The outer rim of an air spring's diaphragm has to be held down on a cast body, and the platform's top needs something to rest on when the air is off. One part does both. Datum: the body's top face, on the cup's axis, z up, mm.
- Body: cup of 56 mm bore, bead groove at radius 29.75 to 32.25, six M4 threads 8.5 mm deep on a 72 mm circle. The face reaches 44 mm from the axis at its narrowest.
- Diaphragm: rim 1.1 mm thick over the groove, out to radius 31.8. The bead gets its right squeeze when exactly 1.1 mm is left above the face.
- The fold rolls on a 56 mm bore; its crest climbs from z 6 to z 9.
- The steel load plate comes down to z 9, with 274 N.
- Air pressure 0.7 MPa at most, sealed at radius 31; the piston's effective area is 1,963 mm².
- 1,200 a year.

A plain ring with a stepped underside is quick to turn; the screw holes follow on a mill. I choose 6061-T6, which is hard enough for the steel that rests on it.

The outer part of the underside meets the body metal to metal. Inside radius 32.25 it is recessed by 1.1 mm. So tightening the screws cannot crush the bead: the recess sets the squeeze.

The bore is 56 mm and the ring 9 mm high, so it backs the fold up to its highest crest. The lower inner edge, where the diaphragm turns upwards, is rounded to 1 mm.

Air lifts the ring with 0.7 x (π x 31² - 1,963) = 740 N. Six M4 cap screws share that, 123 N each. Their heads sit in 8 mm counterbores, 4.4 mm deep, which puts them 0.4 mm below the top face, so the load plate rests on the ring and never on a screw. The outside diameter is 88 mm, the full seat that the body offers.

The part in build123d (millimetres):

```python
"""Clamp ring. The rim meets the spring body and sets the bead's squeeze. The top rests on the ring without air."""

from build123d import *

BASE_H = 25
BASE_T = 2
FOOT_H = 5
FLOOR_Z = FOOT_H + BASE_T
BASE_TOP = FOOT_H + BASE_H
SKIRT = 15
GAP = 2
COVER_T, DAMPING_T, PLATE_T = 1, 1, 6
HEIGHT = BASE_TOP + GAP + SKIRT
PLATE_Z = HEIGHT - COVER_T - DAMPING_T - PLATE_T
BODY_H = 18
CUP_R = 28
LID_T = 5
RUBBER = 1.1
BEAD_GROOVE_W = 2.5
RIM_BEAD_R = 31
RING_R, RING_SCREW_R, RING_SCREWS, RING_EDGE, RING_SINK = 44, 36, 6, 1, 4.4
RING_RECESS_R = RIM_BEAD_R + BEAD_GROOVE_W / 2
BODY_Z = FLOOR_Z + LID_T
BODY_TOP = BODY_Z + BODY_H
RING_H = PLATE_Z - BODY_TOP
CLEAR = {3: 3.4, 4: 4.5}
RING_HOLES = [tuple(p.position)[:2] for p in PolarLocations(RING_SCREW_R, RING_SCREWS)]

with BuildPart() as p:
    with BuildSketch(Plane.XZ) as s:
        Polygon((CUP_R, RUBBER), (RING_RECESS_R, RUBBER), (RING_RECESS_R, 0), (RING_R, 0), (RING_R, RING_H), (CUP_R, RING_H), align=None)
        fillet(s.vertices().sort_by_distance((CUP_R, 0))[0], RING_EDGE)
    revolve()
    with Locations(*[(*h, RING_H) for h in RING_HOLES]):
        CounterBoreHole(CLEAR[4] / 2, 4, RING_SINK)

result = p.part
```
